This shaft turns a valve's stem a quarter turn, from a toothed sector or by hand. Heights are in mm from the lower gear plate's top.

- Valve stem: 13.9 mm square, from -41 to -25, with a groove across its end, parallel to the disc. The actuator is lowered onto it.
- Bronze bushes: 28 mm bore from -19.5 to 2.5, with a 38 mm flange on top; 20 mm bore from 40 to 56.
- O-ring 28 × 3 below the lower bush, in a 33 mm seat. The shaft enters it from above.
- Sector: 11.5 mm thick, 24 mm square hole, underside at 5.
- Pointer on the top end, at 92: it fits a 17 mm hexagon. Its hooks close to 19.1 mm between 75 and 78, and its tongue is 2.8 mm wide and 2.5 mm deep, parallel to the disc.
- Torque: 127 Nm from the sector; 80 Nm by hand with a common spanner, pointer off.
- Greased, -20 to 50 °C, 3,000 a year.

The stem's square sets the thickness at the bottom. A 14 mm socket, 15 mm deep, sits in a 27.95 mm journal and leaves 4.5 mm at its corners, and 3.5 mm at the tapered end. Counting the socket as a 19 mm hole, 127,000 Nmm / 3,370 mm³ gives 38 MPa.

A 34 mm collar rests on the lower bush's flange and carries the sector. Above it a 23.9 mm square drives the sector, and a groove takes a circlip over a support washer. The shaft then steps down to 22 and 19.95 mm, so everything goes on from above. The upper shoulder leaves 0.4 mm of end play.

The lower end tapers 1 mm over 3 mm of length, so it enters the O-ring without cutting it.

The top 12 mm is a 17 mm hexagon for both pointer and spanner. A groove holds the pointer's hooks. A 3 mm slot takes its tongue and keeps the pointer in line with the slot. The socket fits the stem four ways, so the slot must be set parallel to the groove in the stem's end before the actuator is lowered. A quarter turn off, the pointer would show a shut valve as open.

42CrMo4 is turned, milled and broached, then nitrided, and the journals are ground to run in bronze.

The part in FreeCAD (millimetres):

```python
"""Output shaft."""

from math import cos, radians, sin, tan

import FreeCAD as App
import Part
from FreeCAD import Vector

F05_SQUARE = 14
PLAY, SQUARE_PLAY = 0.05, 0.1  # these come off the shafts
PLATE_T = 5
PLATE_Z = 36
GAP = 42
FLOOR = PLATE_Z + PLATE_T
WHEEL_Z = ((5, 16.5), (18, 26), (27, 32), (33, 38), (27, 32), (33, 37))
MAIN_BUSH, TOP_BUSH = (28, 33, 22, 38, 2.5), (20, 24, 16, 28, 2)  # bore, outside, length, flange, its thickness
LARGE_BUSH = (16, 20, 16, 24, 2)
SECTOR_SQUARE = 24
SHAFT_TOP = 92
HAND_HEX, HAND_LENGTH, HAND_SLOT, SNAP_GROOVE = 17, 12, 3, (19, 14, 17)  # the groove's root, and its flanks from the shaft's end
END_PLAY = 0.4
SHOULDERS = (LARGE_BUSH[4], GAP - LARGE_BUSH[4] - END_PLAY)
OUTPUT_SHAFT = (3 - FLOOR, (MAIN_BUSH[0] - PLAY, MAIN_BUSH[4]), (34, WHEEL_Z[0][0]), (30, WHEEL_Z[0][1]), (22, SHOULDERS[1]), (TOP_BUSH[0] - PLAY, SHAFT_TOP))
SECTOR_WASHER = (22, 32, 2)  # DIN 988
CIRCLIP, CIRCLIP_Z = (21, 1.2), WHEEL_Z[0][1] + SECTOR_WASHER[2] + 0.1  # DIN 471 22: groove and thickness
SOCKET_DEPTH, PILOT_DEPTH, SEAL_LEAD = 15, 19, (1, 3)  # the taper that enters the O-ring, deep and long


def revolved(points):
    corners = [Vector(r, 0, z) for r, z in points]
    face = Part.Face(Part.makePolygon(corners + corners[:1]))
    return face.revolve(Vector(0, 0, 0), Vector(0, 0, 1), 360)


def ring(bore, outside, z0, z1):
    return revolved([(bore / 2, z0), (outside / 2, z0), (outside / 2, z1), (bore / 2, z1)])


def drilled(d, z0, z1):
    """A blind hole from z0 to z1, with the point of a 140 degree drill."""
    point = d / 2 * tan(radians(20))
    return revolved([(0, z0), (d / 2, z0), (d / 2, z1), (0, z1 + (point if z1 > z0 else -point))])


def prism(width, length, z0, z1, radius=0):
    part = Part.makeBox(width, length, z1 - z0, Vector(-width / 2, -length / 2, z0))
    if radius:
        part = part.makeFillet(radius, [e for e in part.Edges if e.BoundBox.ZLength > (z1 - z0) / 2])
    return part


def shaft_outline(steps, foot=(0.5, 0.5), edge=0.5):
    """Radius and height along a stepped shaft with chamfered ends; foot is the lower chamfer, deep and long."""
    z, points = steps[0], []
    for d, top in steps[1:]:
        points += [(d / 2, z), (d / 2, top)]
        z = top
    (r0, z0), (r1, z1) = points[0], points[-1]
    return [(r0 - foot[0], z0), (r0, z0 + foot[1]), *points[1:-1], (r1, z1 - edge), (r1 - edge, z1)]


def shaft(steps, **ends):
    return revolved([(0, steps[0]), *shaft_outline(steps, **ends), (0, steps[-1][1])])


def flats(square, z0, z1):
    """What is milled off a shaft to leave a square."""
    return prism(40, 40, z0, z1).cut(prism(square - SQUARE_PLAY, square - SQUARE_PLAY, z0, z1))


foot = OUTPUT_SHAFT[0]
output = shaft(OUTPUT_SHAFT, foot=SEAL_LEAD)
output = output.cut(ring(CIRCLIP[0], 30, CIRCLIP_Z, CIRCLIP_Z + CIRCLIP[1] + 0.1))
output = output.cut(ring(SNAP_GROOVE[0], 30, SHAFT_TOP - SNAP_GROOVE[2], SHAFT_TOP - SNAP_GROOVE[1]))
output = output.cut(flats(SECTOR_SQUARE, *WHEEL_Z[0]))
output = output.cut(drilled(F05_SQUARE + 0.25, foot, foot + PILOT_DEPTH))
output = output.cut(prism(F05_SQUARE, F05_SQUARE, foot, foot + SOCKET_DEPTH, 1))  # ISO 5211 F05 socket

# Hexagon for a socket or ring spanner
hex_z = SHAFT_TOP - HAND_LENGTH
hex_r = (HAND_HEX - SQUARE_PLAY) / 2 / cos(radians(30))
corners = [Vector(hex_r * cos(radians(60 * i)), hex_r * sin(radians(60 * i)), hex_z) for i in range(6)]
hexagon = Part.Face(Part.makePolygon(corners + corners[:1])).extrude(Vector(0, 0, HAND_LENGTH))
output = output.cut(Part.makeCylinder(HAND_HEX, HAND_LENGTH, Vector(0, 0, hex_z)).cut(hexagon))

output = output.cut(prism(HAND_SLOT, 30, SHAFT_TOP - HAND_SLOT, SHAFT_TOP))  # parallel to the disc; keys the indicator

result = output.removeSplitter()
Part.show(result)
```
